A robot's vertical arm slides in two size 15 guide blocks, and this upright piece holds them. Datum is the upper block's centre, with x to the right and z up; the lower block is at z = -254. Each has four M4 threads on 26 x 26 mm. The piece joins a hanging plate on its left, whose face is at x = -84 from z = 8 to -290, and the underside of a level plate at z = 36, which starts at x = 38. A frame member limits it at x = 110. An end stop mounts at x = -19.5, z = -127. A runaway arm strikes it with 6 kN, 21 mm from the piece's mid-plane. A switch bracket sits low on the right. Two mirrored carriages each take one: 800 a year. On one of them, a buffer that meets the other carriage screws into the face away from the guide blocks, with an M6 stud at x = 60, z = -12.

Both guide blocks need one flat face, so I mill this from 12 mm 6061 tooling plate and anodise it. It is 326 mm tall. The lower part ends at x = 55; above that it widens to x = 104, to bring three M6 screws under the level plate and still clear the frame member by 6 mm.

Four more M6 threads enter the left edge. In 12 mm plate they keep 3 mm of metal on each side, which sets the thickness. Two dowels on each joint fix the position, so the blocks return to line after a repair.

The stop's offset bends the plate with 6,000 x 21 = 126,000 N mm. Across 134 mm of net width that is at most 126,000 / (134 x 12² / 6) = 39 MPa.

Holes in the faces go right through, and edge holes lie in the mid-plane. The mirrored carriage can therefore take the same piece.

CAD program (build123d, mm):

```python
"""Cross plate. The origin lies in its mid-plane, 8 above the upper guide block's centre."""

from collections import namedtuple
from build123d import *

RIGHT, LEFT, BACK, FRONT, UP, DOWN = (1, 0, 0), (-1, 0, 0), (0, 1, 0), (0, -1, 0), (0, 0, 1), (0, 0, -1)


def pair(half, middle=0):
    return (middle - half, middle + half)


def grid(xs, ys, zs):
    """Every point that the given values, or tuples of values, combine to."""
    xs, ys, zs = [v if isinstance(v, (tuple, list, range)) else (v,) for v in (xs, ys, zs)]
    return [(x, y, z) for x in xs for y in ys for z in zs]


STOUT = 3.42
SLAB = 12  # machined aluminium plates
PITCH = {3: 0.5, 4: 0.7, 5: 0.8, 6: 1, 8: 1.25, 12: 1.75}
CORE = {3: 2.5, 4: 3.3, 5: 4.2, 6: 5, 8: 6.8, 12: 10.2}
CLEAR = {3: 3.4, 4: 4.5, 5: 5.5, 6: 6.6, 8: 9, 12: 13.5}
DOWEL_PRESS = 0.02
SMALL_DOWEL = 5
DOWEL_PROUD = 8
Guide = namedtuple("Guide", "rail_w rail_h waist screw hole head sink high gap wide long steel along across deep")
GUIDE_15 = Guide(15, 15, 11, 4, 4.5, 7.5, 5.3, 28, 4.3, 34, 61.4, 39.4, 26, 26, 5)
GUIDE_20 = Guide(20, 17.5, 14.6, 5, 6, 9.5, 8.5, 30, 4.6, 44, 77.5, 50.5, 36, 32, 6)
PLINTH_Z = 39
PEDESTAL_H = 390
BEAM_H = 122
FRAME_X = 50
SADDLE_T = 16
MEMBER_H = 96
X_SEAT = 1
CARRIAGE_Z = MEMBER_H - X_SEAT + GUIDE_15.high
CARRIAGE_Y = {1: -403, -1: -233}
RISER_H = 28
DECK_TOP = RISER_H + SLAB
ARM_D = 30
ARM_Y = 27
CROSS_Y = ARM_Y + ARM_D / 2 + GUIDE_15.high + SLAB / 2
HANGER_X = (-96, -84)
HANGER_Z = -298
CROSS_EDGE = 55
CROSS_OUTLINE = [(HANGER_X[1], HANGER_Z), (CROSS_EDGE, HANGER_Z, 5), (CROSS_EDGE, -110, 20), (104, -20, 10), (104, RISER_H),
                 (-40, RISER_H, 10), (-60, 16, 10), (HANGER_X[1], 16)]
CROSS_TOP_SCREWS, CROSS_TOP_DOWELS = grid((48, 72, 96), CROSS_Y, DECK_TOP), grid((60, 84), CROSS_Y, RISER_H)
CROSS_SIDE_SCREWS = grid(HANGER_X[0], CROSS_Y, (-45, -140, -205, -280))
CROSS_SIDE_DOWELS = grid(HANGER_X[1], CROSS_Y, (-90, -245))
CROSS_PAD = [(60, SLAB / 2, -20)]
Y_BLOCK_Z = (-8, -262)
Y_STOP_AT = (-19.5, CROSS_Y - SLAB / 2, -135)
Y_STOP_H = 26
Y_STOP_SCREWS = grid(pair(8), 0, Y_STOP_H - 8)
Y_SENSOR_PLATE_SCREWS = grid(CROSS_EDGE + STOUT, CROSS_Y, (-195, -250))


def outline(corners):
    """A polygon; a third value rounds that corner."""
    with BuildSketch() as sketch:
        Polygon(*[c[:2] for c in corners], align=None)
        for c in corners:
            if len(c) > 2 and c[2]:
                fillet(sketch.vertices().sort_by_distance((c[0], c[1], 0))[0], c[2])
    return sketch.sketch


def prism(axis, span, profile, mode=Mode.ADD):
    """A sketch, or a list of corners in the other two coordinates, extruded along x, y or z."""
    plane, way = {"x": (Plane.YZ, RIGHT), "y": (Plane.XZ, BACK), "z": (Plane.XY, UP)}[axis]
    sketch = outline(profile) if isinstance(profile, list) else profile
    extrude(Pos(Vector(way) * min(span)) * (plane * sketch), abs(span[1] - span[0]), dir=way, mode=mode)


def facing(point, way, x=None):
    """The place at a point whose z axis lies along way."""
    return Plane(point, x_dir=x, z_dir=way).location


def post(points, way, d, length, mode=Mode.ADD):
    with Locations(*[facing(p, way) for p in points]):
        Cylinder(d / 2, length, align=(Align.CENTER, Align.CENTER, Align.MIN), mode=mode)


def drill(points, way, d, depth):
    post(points, way, d, depth, Mode.SUBTRACT)


def tap(points, way, m, depth):
    """Blind threads, with the core hole three pitches deeper."""
    drill(points, way, m, depth)
    drill(points, way, CORE[m], depth + 3 * PITCH[m])


def dowel_seats(points, way):
    """Blind holes that the small dowels are pressed into."""
    drill(points, way, SMALL_DOWEL - DOWEL_PRESS, DOWEL_PROUD + 2)


def on(place, points):
    """Points of a piece, seen from the piece that it is placed on."""
    return [tuple((place * Pos(p)).position) for p in points]


def shifted(points, x=0, y=0, z=0):
    return on(Pos(x, y, z), points)


def handed(points, hand):
    return [(x, hand * y, z) for x, y, z in points]


PEDESTAL = Pos(0, 0, PLINTH_Z)
BEAM = PEDESTAL * Pos(0, 0, PEDESTAL_H + BEAM_H)
FRAME = BEAM * Pos(FRAME_X, 0, GUIDE_20.high + SADDLE_T)
CARRIAGE = {hand: FRAME * Pos(0, y, CARRIAGE_Z) for hand, y in CARRIAGE_Y.items()}
Y_STOP = {hand: facing(handed([Y_STOP_AT], hand)[0], (0, -hand, 0), UP) for hand in CARRIAGE}


def block_holes(guide, z=0):
    return grid(pair(guide.along / 2), pair(guide.across / 2), z)


def y_block_screws(y):
    return [(x, y, z + along) for z in Y_BLOCK_Z for along, x, _ in block_holes(GUIDE_15)]


with BuildPart() as p:
    prism("y", pair(SLAB / 2), CROSS_OUTLINE)
    drill(y_block_screws(SLAB / 2), FRONT, CLEAR[4], SLAB)
    drill(CROSS_PAD, FRONT, 6, SLAB)
    drill([(x, SLAB / 2, z) for x, _, z in on(Y_STOP[1], Y_STOP_SCREWS)], FRONT, 5, SLAB)
    tap(shifted(CROSS_TOP_SCREWS, 0, -CROSS_Y, -SLAB), DOWN, 6, 15)
    tap(shifted(CROSS_SIDE_SCREWS, SLAB, -CROSS_Y), RIGHT, 6, 15)
    dowel_seats(shifted(CROSS_TOP_DOWELS, y=-CROSS_Y), DOWN)
    dowel_seats(shifted(CROSS_SIDE_DOWELS, y=-CROSS_Y), RIGHT)
    tap(shifted(Y_SENSOR_PLATE_SCREWS, -STOUT, -CROSS_Y), LEFT, 4, 9)

result = p.part
```
